Two fire hoses feed the robot through a cast A356 Y-piece, and each branch needs a threaded end for the bought inlet. The branch is 80 outside and 66 inside, with a 72 socket turned 4.3 deep into its end. This part is welded on there.

The inlet's nut has a G 2 1/2 thread and runs up to a stop face that you provide. From the nut's mouth to its washer seat is 28.4 mm. The 3 mm washer seals on the end of your thread and should be squeezed to 2.4.

Pressure is 10 bar, tested at 16, and 30 L/s pass through. Outdoor use, wet, knocked about by couplings. 240 a year.

It has to weld to an A356 casting, so it is aluminium too: 6061-T6, turned from tube to save boring out a solid bar.

A spigot of 71.8 × 4 centres it in the branch's socket. Behind it stands a collar of 86 × 12. The collar is 3 mm proud of the 80 mm branch all round, which gives the weld a ledge, and its other face is the nut's stop. From there to the tip is 26 mm. With the nut home, 2.4 mm remain for the washer.

The thread is G 2 1/2 A. It starts 5 mm off the collar, behind a relief 1.8 deep, so that the nut can reach the stop. The relief is the weakest section: 71.5 outside and 64 inside leave 798 mm². At 16 bar the water pushes with 7.1 kN, which is 9 MPa. That is low enough to live with the strength that welding takes out of 6061.

CAD program (build123d, mm):

```python
"""Nipple."""

from math import radians, sin, tan
from build123d import *

NIPPLE_PILOT = 72
JOINT_DEEP = 4
NIPPLE_THREAD = 75.1
NIPPLE_COLLAR = 12
NIPPLE_L = 38
NIPPLE_BORE = 64


def trimmed(a, b, c, by):
    """The two points that lie `by` from corner b toward a and toward c."""
    return [b + (p - b).normalized() * by for p in (a, c)]


def outline(corners, plane=Plane.XY, chamfers=False):
    """A closed outline. A third number at a corner is its radius, or its chamfer."""
    points, runs = [Vector(c[0], c[1]) for c in corners], []
    for k, corner in enumerate(corners):
        a, b, c = points[k - 1], points[k], points[(k + 1) % len(points)]
        size = corner[2] if len(corner) > 2 else 0
        half = radians((a - b).get_angle(c - b)) / 2
        if not size:
            runs.append([b])
        elif chamfers:
            runs.append(trimmed(a, b, c, size))
        else:
            start, end = trimmed(a, b, c, size / tan(half))
            runs.append([start, b + ((start + end) / 2 - b).normalized() * (size / sin(half) - size), end])
    with BuildSketch(plane) as sketch:
        with BuildLine():
            for before, run in zip(runs[-1:] + runs, runs):
                if (before[-1] - run[0]).length > 1e-6:
                    Line(before[-1], run[0])
                if len(run) == 2:
                    Line(*run)
                if len(run) == 3:
                    ThreePointArc(*run)
        make_face()
    return sketch.sketch


def section(*corners):
    """Half section of a turned piece: (radius, z) or (radius, z, chamfer)."""
    return outline(corners, Plane.XZ, chamfers=True)


NIPPLE_FOOT = [(NIPPLE_BORE / 2, -JOINT_DEEP), (NIPPLE_PILOT / 2 - 0.1, -JOINT_DEEP, 0.6), (NIPPLE_PILOT / 2 - 0.1, 0), (43, 0, 1), (43, NIPPLE_COLLAR, 0.5)]

r = NIPPLE_THREAD / 2
with BuildPart() as nipple:
    revolve(section(*NIPPLE_FOOT, (r - 1.8, NIPPLE_COLLAR), (r - 1.8, NIPPLE_COLLAR + 5), (r, NIPPLE_COLLAR + 5), (r, NIPPLE_L, 1.6), (NIPPLE_BORE / 2, NIPPLE_L)), Axis.Z)

result = nipple.part
```
